- For a 25-pin D plug, the rear shell: it backs up the contacts when the plug is pushed home, and continues the screen.
- Datum: flange front of the plug; the front shell's flange ends 0.5 behind it, 53.04 x 12.55 with corners of 1.
- Two collars, 4.05 outside, come through from the front shell at centres 47.04 and are rolled over behind.
- Inside sit an insulator and a retainer, D-shaped, up to 40.1 x 9.5, sides 10 degrees. The retainer's shoulder is 4.5 behind the datum; from there a boss of 36.66 x 6.06 runs back to 5.6.
- Push on the retainer: 83 N backwards.
- A ground wire is soldered to the rear, 3.55 below the middle; foil is stuck round the outside.
- Plastic is later moulded against the rear.
- Quantity: 200,000 a year.

The screen must be solderable metal and the push needs a shoulder all round, so this is a cup drawn from 0.5 mm DC01 steel, then pierced, trimmed and nickel plated.

The flange repeats the front shell's outline. Its two 4.25 holes clear the collars by 0.1 a side and leave metal for the rolled rims to bear on.

The cup is 40.3 x 9.7 inside, about 0.1 a side round the widest moulding. Its end turns in to a lip, whose inner face is 4.5 behind the datum, where the retainer's shoulder rests. The window in it is 36.96 x 6.36, so the boss passes with 0.15 a side. The lip is 1.67 wide all round: it takes the 83 N, gives the ground wire a place to be soldered, and offers a flat face for the later moulding to shut off against.

The part in OpenSCAD (millimetres):

```openscad
// Plug back shell.

$fn = 96;

D_SLOPE = 10;
FLANGE_H = 12.55;
FLANGE_R = 1;
SHEET = 0.5;
BEND_R = 0.3;
w = 38.96;
h = 8.36;
r = 2.6;
flange = 53.04;
centres = 47.04;
back = 1.17;
window = -1;
BACK_END = 5;
EYELET_HOLE = 4.25;

bore = back - SHEET;
z0 = -SHEET;
z1 = -BACK_END;
eps = 0.01;

// Points of an arc from angle a to angle b, in n steps
function arc(centre, radius, a, b, n) = [
    for (i = [0 : n])
        let (t = a + (b - a) * i / n)
        centre + radius * [cos(t), sin(t)]
];

// The connector's D, grown all round
function d_face(grow) =
    let (
        x = w / 2 - r,
        y = h / 2 - r,
        narrow = x - 2 * y * tan(D_SLOPE),
        n = $fn / 6
    )
    concat(
        arc([-narrow, -y], r + grow, 180 + D_SLOPE, 270, n),
        arc([narrow, -y], r + grow, -90, -D_SLOPE, n),
        arc([x, y], r + grow, -D_SLOPE, 90, n),
        arc([-x, y], r + grow, 90, 180 + D_SLOPE, n)
    );

// Sweeps a closed, clockwise section of [grow, z] points around the D
module d_sweep(section) {
    rings = [for (p = section) [for (q = d_face(p[0])) [q[0], q[1], p[1]]]];
    count = len(rings);
    m = len(rings[0]);

    polyhedron(
        points = [for (ring = rings) each ring],
        faces = [
            for (i = [0 : count - 1], j = [0 : m - 1])
                let (
                    a = i * m,
                    b = (i + 1) % count * m,
                    k = (j + 1) % m
                )
                each [[a + j, a + k, b + k], [a + j, b + k, b + j]]
        ]
    );
}

// Where the bend runs out into the flange
flare = back + BEND_R;

module plate() {
    translate([0, 0, z0 - SHEET])
        linear_extrude(SHEET)
            difference() {
                offset(r = FLANGE_R)
                    offset(delta = -FLANGE_R)
                        square([flange, FLANGE_H], center = true);
                polygon(d_face(flare + eps));
                holes();
            }
}

module holes() {
    for (x = [-centres / 2, centres / 2])
        translate([x, 0])
            circle(d = EYELET_HOLE);
}

module shell() {
    n = $fn / 12;
    top_bend = [flare, z0 - SHEET - BEND_R];
    end_bend = [bore - BEND_R, z1 + SHEET + BEND_R];

    d_sweep(concat(
        // outside
        [[flare + 2 * eps, z0 - SHEET]],
        arc(top_bend, BEND_R, 90, 180, n),
        arc(end_bend, BEND_R + SHEET, 0, -90, n),
        // window
        [[window, z1], [window, z1 + SHEET]],
        // inside
        arc(end_bend, BEND_R, -90, 0, n),
        arc(top_bend, BEND_R + SHEET, 180, 90, n),
        [[flare + 2 * eps, z0]]
    ));
}

union() {
    plate();
    shell();
}
```
